The video processor in our camera drone gives off 1.2 W in a shallow plastic belly housing with a perforated floor. I'd like a part that takes the heat from the chip and spreads it over the air coming through those holes.

Take the chip's centre as datum. The chip is 12 x 12 mm and faces down. Between it and your part goes a soft pad, 12 x 12 x 1.5 mm, which wants to be squeezed to 1.0 to 1.2 mm. Your part rests on two rails, about 1 mm wide and 36 mm long, centred 11.65 mm either side. Their tops lie 1.9 mm below the chip's face. Two 1.8 mm pins rise 1.1 mm above the rails at (9, 15) and (-9, -15). Screw bosses leave a field of 25 x 37 mm. It must not rattle. One per aircraft, 100,000 a year.

A flat aluminium plate does this job. It is light, conducts well and can be pierced and blanked in one stroke of a compound die, so it needs no bends or machining. I take 5052-H32 sheet.

The stack sets the thickness. Of the 1.9 mm between rails and chip, 0.8 mm of plate leaves 1.1 mm for the pad, which is squeezed by about a quarter. That pressure also holds the plate down on its rails, so it needs no screws and can't rattle.

At 24 x 36 mm it nearly fills the field and spans both rails, and gives six times the chip's area to the air below. The corners have a 2 mm radius.

Two 2 mm holes drop over the pins with 0.2 mm of play. Being on a diagonal, they fix the plate in both directions and against turning.

The model, in CadQuery:

```python
"""Heat spreader, drawn about the chip's centre in plan, with its underside on z = 0."""

import cadquery as cq

SIDES = (1, -1)  # left, right
VIDEO_CHIP = (0, -1, 12, 1.2)  # x and y from the aircraft's origin, as in spreader_pins(); side, height
SPREADER = (24, 36, 0.8, 2)
SPREADER_HOLE = 2


def spreader_pins():
    return [(s * (SPREADER[0] / 2 - 3), VIDEO_CHIP[1] + s * (SPREADER[1] / 2 - 3)) for s in SIDES]


width, length, thick, radius = SPREADER
plate = (
    cq.Workplane("XY")
    .box(width, length, thick, centered=(True, True, False))
    .edges("|Z")
    .fillet(radius)
)
holes = (
    cq.Workplane("XY")
    .pushPoints([(x, y - VIDEO_CHIP[1]) for x, y in spreader_pins()])
    .circle(SPREADER_HOLE / 2)
    .extrude(thick)
)

result = plate.cut(holes)
```
